Wheelchair users lean on their forearms for hours, and push themselves up on them. Design the soft top of the armrest. Distances run forward from the armrest's hinge.

- It lies on a flat metal base, 55 mm wide, from 20 to 456 mm. The base has two openings 28 mm wide, from 44 to 83 and from 112 to 174 mm, and a slot 6.3 mm wide from 325 to 371 mm, in which a pin must stay free to slide. The pin comes from below and ends 4 mm under the base's top.
- A clamping knob, 24 mm across, may stand on the base at 442 mm and must stay free to turn.
- The base's rear edge is a stop face when the armrest is folded up, and must stay bare.
- Load: up to 760 N near the front, passed on to the base.
- Skin contact, sweat and daily wiping.
- The same part fits left and right; 600 a year.

The metal base carries the load, so the pad only has to spread it. A solid moulding of self-skinning polyurethane foam, glued down, does that with no seams to hold dirt. Its closed skin can be wiped, where bare foam would soak up sweat. The pad bridges the base's openings and its slot, clear of the pin, and the glue is kept out of them all.

It runs from 23 to 429 mm. That leaves 3 mm of the base bare at the rear stop and 1 mm beside the knob at the front. It fills the base's 55 mm width and is 21 mm thick.

The front end slopes down over its last 35 mm with a 40 mm radius, so the wrist doesn't meet an edge. The long top edges are rounded by 8 mm for the forearm. The sides lean in by about 1 mm each, which lets the pad leave its mould. Being symmetrical, it needs one mould for both sides.

CAD program (CadQuery, mm):

```python
"""Armrest pad. x = 0 is the armrest's hinge, and -x runs forward; z = 0 is the top of the metal base."""

import cadquery as cq

PAD_W = 55
PAD_H = 21
PAD_FRONT = -429
PAD_REAR = -23

pad = (
    cq.Workplane("XZ")
    .polyline([(PAD_FRONT, 0), (PAD_REAR, 0), (PAD_REAR - 1, PAD_H), (PAD_FRONT + 24, PAD_H), (PAD_FRONT + 0.5, 7)])
    .close()
    .extrude(PAD_W, both=True)
)
for x, z, radius in [(PAD_REAR - 1, PAD_H, 9), (PAD_FRONT + 24, PAD_H, 40), (PAD_FRONT + 0.5, 7, 9)]:
    pad = pad.edges(cq.selectors.NearestToPointSelector((x, 0, z))).fillet(radius)

section = (
    cq.Workplane("YZ")
    .polyline([(-PAD_W / 2, 0), (PAD_W / 2, 0), (PAD_W / 2 - 1, PAD_H + 1), (1 - PAD_W / 2, PAD_H + 1)])
    .close()
    .extrude(PAD_FRONT - 1)
)
pad = pad.intersect(section)
pad = pad.edges().filter(lambda e: e.Center().z > 0.5 and abs(e.Center().y) > 10).fillet(8)

result = pad
```
